Two U-shaped frames, one inside the other, carry the camera head of a rescue robot. At every corner an upright stands on a base, located by dowels only. This part ties them together and keeps the corner square, from the front and from the back: eight per robot, 40 a year.

- Datum: the frame's lower outside corner, seen from the front.
- Base: 10 mm high, with M3 threads at (9.5, 5) and (24.5, 5).
- Upright: 8 mm wide, standing on the base at the outer end, with M3 threads at (4, 19) and (4, 34).
- Both front faces are flush.
- If the robot falls on its side, each corner plate sees 6.4 N m in its own plane.
- Bare hands reach in here, so no sharp edges.

A flat plate across the flush faces resists the corner's opening in its stiffest direction. At 40 a year it is laser-cut from 5052-H32 and tumbled, with nothing to fold.

The outline covers both members, 28 mm along the base and 40 mm up the upright, and a sloping edge fills the inner corner between them. The weakest section is at the upright's lower screw, where the plate is 22 mm wide less the hole: 6.4 N m gives 6,400 / 112 = 57 MPa in 2 mm sheet.

The screws see more. The two in the upright are 15 mm apart and carry 6.4 / 0.015 = 430 N each, which is 71 MPa under a 3 mm screw in 2 mm sheet; that is still well within this alloy. The holes are 3.4 mm, and the corners are rounded to 1 mm.

CAD program (OpenSCAD, mm):

```openscad
// Gusset.

$fn = 96;

CLEAR = 3.4;  // M3, ISO 273 medium
SHEET = 2;
BASE_T = 10;
UPRIGHT_T = 8;
GUSSET = [[0, 0], [28, 0], [28, 10], [8, 40], [0, 40]];
GUSSET_BASE = [9.5, 24.5];
GUSSET_UP = [19, 34];
eps = 0.01;

// A polygon with its corners rounded.
module outline(points, r) {
    offset(r = r) offset(delta = -r) polygon(points);
}

module drill(spots, d, depth) {
    for (p = spots)
        translate(p) cylinder(d = d, h = depth + 2 * eps, center = true);
}

GUSSET_HOLES = concat(
    [for (x = GUSSET_BASE) [x, BASE_T / 2, 0]],
    [for (y = GUSSET_UP) [UPRIGHT_T / 2, y, 0]]
);

module gusset() {
    difference() {
        linear_extrude(height = SHEET, center = true) outline(GUSSET, 1);
        drill(GUSSET_HOLES, CLEAR, SHEET);
    }
}

gusset();
```
